A coil spring pushes a robot's drive arm down, away from the deck above it. We need the piece that keeps the spring in line and ends the arm's downward travel.

All heights are measured down from the deck's underside.
- Deck: 5 mm steel with a 9 mm hole, open from above.
- Spring: 28 mm inside, from 2 to 91 mm down. A separate plastic collar with a 12.2 mm bore, slid onto this piece, centres its top, a pocket in the arm its foot.
- Arm: its underside is at 104 mm at rest and moves 21 mm up and down. It has a 24 mm hole round this piece, which shifts up to 5 mm fore and aft as the arm swings.
- At full drop the arm must land on a rubber ring, 30 mm across and 8 thick, held by this piece.
- Shock at that stop: 1,000 N downwards.
- Nothing may reach lower than 160 mm.
- 40 a year.

The length follows from the travel: 104 mm to the arm, 21 of drop and 8 of rubber make 133, so the rod is 134 long. The arm tilts as it drops, and its far side meets the ring at the end of the swing.

I use 12 mm bright C45 bar, so the only work is facing, 0.5 mm chamfers, a tapped M8 hole in each end and blackening. The upper thread takes a screw through the deck, the lower one a screw and a wide washer under the ring. With 2 mm of washer and 8 of screw head, the lowest point is 144 mm down.

In the 24 mm hole the rod has 6 mm all round, against a shift of 5. The weakest section is the wall round the thread, 63 mm², where 1,000 N gives 16 MPa of plain tension. The arm lands on one side of the ring, up to 15 mm off the rod's axis, so the rod also bends: 15 N m on a section modulus of 136 mm³ gives 110 MPa. Together that is 126 MPa, and C45 yields above 300. The threads are 17 mm deep in 21 mm holes.

CAD program (CadQuery, mm):

```python
"""Spring rod. z = 0 is its lower end, z points up; the deck's underside is at z = 134."""

import cadquery as cq

TAP_M8 = (17, 21)
ROD_D = 12
ROD_L = 134

bar = cq.Workplane("XY").circle(ROD_D / 2).extrude(ROD_L).edges("%CIRCLE").chamfer(0.5)
for end in ("<Z", ">Z"):
    bar = bar.faces(end).workplane(origin=(0, 0, 0)).hole(8, TAP_M8[0])
    bar = bar.faces(end).workplane(origin=(0, 0, 0)).hole(6.8, TAP_M8[1])

result = bar
```
